The base is the frame of a flat-lying linear module; everything else is fixed to it. 1,000 a year, indoors. Sizes run from its front end (x), centre line (y) and the bed (z).

- Length 434, between an end cap and a belt housing. Cap: M3 at y ±62.5, z 39.5 and y ±59.5, z 8. Housing: the same places, the lower ones M4.
- Two rails, 15 x 424, at y ±39, middle at x 229, feet at z 9; seven M4 each, pitch 60; a 3.5 high shoulder along the outer edge.
- Front bearing block, sole z 9, 108 wide, to x 16.5: six M6 at x 11.5, y ±28, ±38.5, ±49, each pulled 5.2 kN; 4 mm pins at y ±14.
- Rear block, sole z 9: four M5 from below, 11 x 16 about x 422.5.
- Bed: rows at y ±54, M6 from above (pitch 180) or below (pitch 200); two 6 mm dowels 300 apart, both at y -54; all centred on x 217. The M6 threads from below also earth the base, so they stay bare.
- Sensors on M3 square nuts, 5.5 wide, sliding at z 29, y -67.5.
- Guide blocks pass at z 13.5, the carriage within y ±58.5 and, above the walls, at z 50. A motor comes to y 69.5.

The part is long, has one section and carries many holes, so it is a 6063-T6 extrusion, sawn, milled and anodised. The bed's M6 threads are masked for that, as the anodising would insulate them.

One milled floor at z 9 carries the rails and both bearing blocks, so their heights can't differ by a step. Outside the rails the floor stays at z 12.5. That gives the 3.5 shoulder, and leaves 1 mm under the guide blocks. It also gives the bed's M6 from below 9 mm of thread in a blind hole, with 1.5 mm left above the drilling, so no screw can reach a guide block. The drilling must end flat: a 118° point is itself 1.5 long and would break through. At the front the floor is widened to 111 for the 108 block.

The walls are 7.5 thick. The nut slot takes 5.5 of that and leaves 2. Its mouth is 3.5 and its room 5.8 high, so a 5.5 nut slides but can't turn. The walls end at z 48, 2 mm under the carriage's ears. The underside stands on two feet, with the middle relieved by 1.5.

The part in build123d (millimetres):

```python
"""Base."""

from math import radians, tan
from build123d import *

PITCH = {3: 0.5, 4: 0.7, 5: 0.8, 6: 1}
CLEAR = {3: 3.4, 4: 4.5, 5: 5.5, 6: 6.6}
COUNTERBORE = {3: 6.5, 4: 7.5, 5: 9.5, 6: 11}
EDGE = 0.5
RUN_ON, DRILL_POINT = 3, 118  # pitches that a tap drill runs past its thread; its point
DIE_R = 0.4  # corners of the extrusions
BASE_L, BASE_W, BASE_H, BASE_WALL = 434, 135, 48, 7.5
SHOULDER_Z, SHOULDER_ANGLE = 44, 30
FOOT_IN, FOOT_OUT, FOOT_H, FOOT_SLOPE, BILGE_Z = 33, 65, 1.5, 1, 6
BAND_Z0, BAND_Z1, BAND_DEPTH = 12.5, 23, 0.5
SLOT_Z, SLOT_MOUTH, SLOT_LIP, SLOT_ROOM, SLOT_DEPTH, SLOT_R = 29, 3.5, 1.7, 5.8, 5.5, 1.5  # for DIN 562 M3 nuts
PORT_HIGH, PORT_LOW = (62.5, 39.5), (59.5, 8)
PORT_DEPTH = 10
SEAT_Z, SHELF_Z = 9, 12.5  # one milled floor carries the rails and both bearing blocks
MOUNT_ROWS, MOUNT_PITCH, MOUNT_BOLT_PITCH, MOUNT_DOWEL_PITCH, MOUNT_SEAT_Z = 108, 200, 180, 300, 4.5
MOUNT_THREAD, MOUNT_DRILLED, MOUNT_DOWEL_DEPTH, MOUNT_DOWEL_DRILLED = 9, 11, 8, 9  # blind, as the guide blocks pass over them
DOWEL_D = 6
RAIL_Y = 39
RAIL_X = 229
RAIL_W = 15
RAIL_PITCH = 60
RAIL_HOLES = 7
DOWEL_PILOT_D = 5.8
FRONT_W = 108
FRONT_SCREW_X = 11.5
FRONT_SCREW_Y = 38.5
FRONT_SCREW_PITCH = 10.5
FOOT_PIN_Y = 14
FOOT_PIN_D = 4
FRONT_FOOT_HOLES = [(FRONT_SCREW_X, way * FRONT_SCREW_Y + k * FRONT_SCREW_PITCH) for way in (-1, 1) for k in (-1, 0, 1)]
FOOT_PINS = [(FRONT_SCREW_X, y) for y in (-FOOT_PIN_Y, FOOT_PIN_Y)]
FRONT_SEAT_W, FRONT_SEAT_L, FRONT_SEAT_R = FRONT_W + 3, 25, 8.5  # the base's floor is widened for the front bearing block
REAR_SCREW_X, REAR_SCREWS, REAR_SCREW_Z = 422.5, (11, 16), 5.3  # from below, sunk in the base's floor
SIDES = (-1, 1)
DOWN = (Align.CENTER, Align.CENTER, Align.MAX)


def rear_face(x=0, z=0):
    """Plane that looks along +X, drawn in Y and height, on a piece whose origin is at height z."""
    return Plane((x, 0, -z), x_dir=(0, 1, 0), z_dir=(1, 0, 0))


def front_face(x=0, z=0):
    """The same, looking along -X."""
    return Plane((x, 0, -z), x_dir=(0, -1, 0), z_dir=(-1, 0, 0))


def underside(x=0, y=0, z=0):
    """A place on a face that looks down."""
    return Location((x, y, z), (180, 0, 0))


def both_sides(*half):
    return [*half, *((-y, z) for y, z in reversed(half))]


def corners(sketch, *points):
    return [v for v in sketch.vertices() if any(abs(v.X - y) + abs(v.Y - z) < 0.01 for y, z in points)]


def drill(d, depth):
    Cylinder(d / 2, depth, align=DOWN, mode=Mode.SUBTRACT)


def bore(d, depth):
    """A seat with a lead-in."""
    drill(d, depth)
    Cone(d / 2, d / 2 + EDGE, EDGE, align=DOWN, mode=Mode.SUBTRACT)


def blind(d, depth):
    """A drilled hole that ends in the drill's point."""
    drill(d, depth)
    with Locations((0, 0, -depth)):
        Cone(0, d / 2, d / 2 / tan(radians(DRILL_POINT / 2)), align=DOWN, mode=Mode.SUBTRACT)


def tap(size, depth):
    drill(size, depth)
    blind(size - PITCH[size], depth + RUN_ON * PITCH[size])


def counterbore(size, sink, depth):
    drill(COUNTERBORE[size], sink)
    drill(CLEAR[size], depth)


def base_profile():
    side, inner, datum = BASE_W / 2, BASE_W / 2 - BASE_WALL, RAIL_Y + RAIL_W / 2
    crest = (side - (BASE_H - SHOULDER_Z) * tan(radians(SHOULDER_ANGLE)), BASE_H)
    with BuildSketch() as profile:
        Polygon(*both_sides(
            (FOOT_IN - FOOT_SLOPE, FOOT_H), (FOOT_IN, 0), (FOOT_OUT, 0), (FOOT_OUT + FOOT_H, FOOT_H), (side, BILGE_Z),
            (side, BAND_Z0), (side - BAND_DEPTH, BAND_Z0), (side - BAND_DEPTH, BAND_Z1), (side, BAND_Z1),
            (side, SHOULDER_Z), crest, (inner, BASE_H),
            (inner, SHELF_Z), (datum, SHELF_Z), (datum, SEAT_Z)), align=None)
        with BuildSketch(mode=Mode.SUBTRACT) as slots:
            with Locations((side - SLOT_LIP, SLOT_Z)):
                Rectangle(SLOT_DEPTH - SLOT_LIP, SLOT_ROOM, align=(Align.MAX, Align.CENTER))
            fillet(slots.vertices().group_by(Axis.X)[0], SLOT_R)
            with Locations((side, SLOT_Z)):
                Rectangle(SLOT_DEPTH, SLOT_MOUTH)
            mirror(about=Plane.YZ)
        lips = [(y, SLOT_Z + way * SLOT_MOUTH / 2) for y in (side, side - SLOT_LIP) for way in SIDES]
        fillet(corners(profile, *both_sides((inner, SHELF_Z), (inner, BASE_H), crest, *lips)), DIE_R)
    return profile.sketch


with BuildPart() as base:
    extrude(rear_face() * base_profile(), amount=BASE_L)
    # Rails and bearing blocks
    with Locations((RAIL_X, 0, SEAT_Z)), GridLocations(RAIL_PITCH, 2 * RAIL_Y, RAIL_HOLES, 2):
        drill(4, SEAT_Z)
    with BuildSketch(Plane.XY.offset(SEAT_Z)):
        RectangleRounded(2 * FRONT_SEAT_L, FRONT_SEAT_W, FRONT_SEAT_R)
    extrude(amount=SHELF_Z - SEAT_Z, mode=Mode.SUBTRACT)
    with Locations((0, 0, SEAT_Z)):
        with Locations(*FRONT_FOOT_HOLES):
            drill(6, SEAT_Z)
        with Locations(*FOOT_PINS):
            drill(FOOT_PIN_D, SEAT_Z)
    with Locations(underside(REAR_SCREW_X)), GridLocations(*REAR_SCREWS, 2, 2):
        counterbore(5, REAR_SCREW_Z, SEAT_Z)
    # Mounting: M6 from below, M6 cap screws with ISO 7092 washers from above, two ISO 2338 dowels
    with Locations(underside(BASE_L / 2)), GridLocations(MOUNT_PITCH, MOUNT_ROWS, 2, 2):
        drill(6, MOUNT_THREAD)
        drill(6 - PITCH[6], MOUNT_DRILLED)
    with Locations((BASE_L / 2, 0, SHELF_Z)), GridLocations(MOUNT_BOLT_PITCH, MOUNT_ROWS, 3, 2):
        counterbore(6, SHELF_Z - MOUNT_SEAT_Z, SHELF_Z)
    with Locations(underside(BASE_L / 2, -MOUNT_ROWS / 2)), GridLocations(MOUNT_DOWEL_PITCH, 0, 2, 1):
        bore(DOWEL_D, MOUNT_DOWEL_DEPTH)
        blind(DOWEL_PILOT_D, MOUNT_DOWEL_DRILLED)
    # Cap and belt housing
    with Locations(front_face()), Locations(*both_sides(PORT_HIGH, PORT_LOW)):
        tap(3, PORT_DEPTH)
    for size, port in ((3, PORT_HIGH), (4, PORT_LOW)):
        with Locations(rear_face(BASE_L)), Locations(*both_sides(port)):
            tap(size, PORT_DEPTH)

result = base.part
```
